Needed: the double-acting piston of a gripper's cylinder, 400 a year. Measure from the bore's floor.
- Bore 25 H7 for the first 18 mm, then widening to 26 mm at 19 mm, so that the seal passes the front air hole untouched when the piston goes in. The cap's face lies 26.5 mm from the floor; the stroke must be 5 mm, stopped by floor and cap.
- Air enters through 0.8 mm holes in the wall, 1.5 mm and 20.5 mm from the floor. Neither may be covered at either stop.
- The cap has an 8 mm hole for the rod.
- Rod: 7.95 mm, with a shoulder and an M5 thread 8 mm long. It must sit square and must not leak.
- Seal: Z profile, 25 × 18 × 2.25 mm, for a groove 2.45 mm wide.
- A split magnet ring, 24.4 × 18 × 3 mm, works switches outside the bore.
- At 8 bar: 393 N forward, 353 N back.
- Greased, filtered air.

The gap between floor and cap less the stroke gives the length: 26.5 − 5 = 21.5 mm.

A 12 mm boss, 3 mm high, takes the rear stop and leaves a ring of space over the rear air hole. The full-width body is 12 mm long, so at the forward stop it ends 20 mm from the floor, just short of the front hole. A 12 mm hub goes on to meet the cap around the rod.

The body is 24.85 mm across and has two grooves, for the seal and the magnet, with lands of about 2 mm beside them. Aluminium 6061-T6 is light and lets the magnet's field through. Outside, grooves and rod seat are turned in one chucking, which keeps them concentric.

The rod's shoulder sits in an 8 mm recess, 3 mm deep, that squares it. The M5 hole is blind, so no air passes along the thread.

CAD program (build123d, mm):

```python
"""Piston."""

from build123d import *

LEAD_IN = 0.3
BLOCK_L = 38
BORE_D = 25  # H7
BORE_FLOOR = 4.5
STROKE = 5
SPIGOT_L = 7
PISTON_D = BORE_D - 0.15
PISTON_L = BLOCK_L - SPIGOT_L - BORE_FLOOR - STROKE
PISTON_HUB_D, PISTON_BOSS_L, PISTON_BODY_L = 12, 3, 12
SEAL_GROOVE_D, SEAL_GROOVE_W, SEAL_GROOVE_AT = 18, 2.45, 6.4  # the standard groove of a 25 mm Z-profile pneumatic seal
MAGNET_ID = 18
MAGNET_AT = 11.5
MAGNET_GROOVE_W = 3.2
ROD_SEAT_DEPTH = 3
PISTON_DRILL, PISTON_THREAD, PISTON_DRILL_DEPTH = 4.2, 12.5, 14
ROD_BORE = 8
ROD_THREAD_D = 5


def rounded(corners):
    """A face through corners (x, y) or (x, y, radius)."""
    with BuildSketch(mode=Mode.PRIVATE) as sketch:
        Polygon(*[c[:2] for c in corners], align=None)
        for x, y, radius in (c for c in corners if len(c) > 2):
            fillet(sketch.vertices().sort_by_distance((x, y, 0))[0], radius)
    face = sketch.sketch.face()
    return face if face.normal_at().Z > 0 else -face


def turned(profile):
    """A half section (radius, z) to revolve about z."""
    return Plane.XZ * rounded(profile)


def drilling(d, depth, thread=None, mouth=None, pointed=True):
    """A blind hole down from z = 0; thread: (diameter, depth); mouth: the countersink's diameter."""
    top = (thread[0] if thread else d) / 2
    rim = mouth / 2 if mouth else top + LEAD_IN
    step = [(top, -thread[1]), (d / 2, -thread[1])] if thread else []
    with BuildPart(mode=Mode.PRIVATE) as hole:
        revolve(turned([(0, 0), (rim, 0), (top, top - rim), *step, (d / 2, -depth), (0, -depth - (0.3 * d if pointed else 0))]), Axis.Z)
    return hole.part


r, hub, front = PISTON_D / 2, PISTON_HUB_D / 2, PISTON_BOSS_L + PISTON_BODY_L
c = LEAD_IN
outside = [(0, 0), (hub - c, 0), (hub, c), (hub, PISTON_BOSS_L), (r - c, PISTON_BOSS_L), (r, PISTON_BOSS_L + c),
           (r, front - c), (r - c, front), (hub, front), (hub, PISTON_L - c), (hub - c, PISTON_L), (0, PISTON_L)]
with BuildPart() as piston:
    revolve(turned(outside), Axis.Z)
    for d, w, z in ((SEAL_GROOVE_D, SEAL_GROOVE_W, SEAL_GROOVE_AT), (MAGNET_ID, MAGNET_GROOVE_W, MAGNET_AT)):
        revolve(turned([(d / 2, z - w / 2), (r, z - w / 2), (r, z + w / 2), (d / 2, z + w / 2)]), Axis.Z, mode=Mode.SUBTRACT)
    with Locations((0, 0, PISTON_L)):
        add(drilling(PISTON_DRILL, PISTON_DRILL_DEPTH, (ROD_THREAD_D, PISTON_THREAD)), mode=Mode.SUBTRACT)
        CounterSinkHole(ROD_BORE / 2, ROD_BORE / 2 + c, ROD_SEAT_DEPTH, 90)

result = piston.part
```
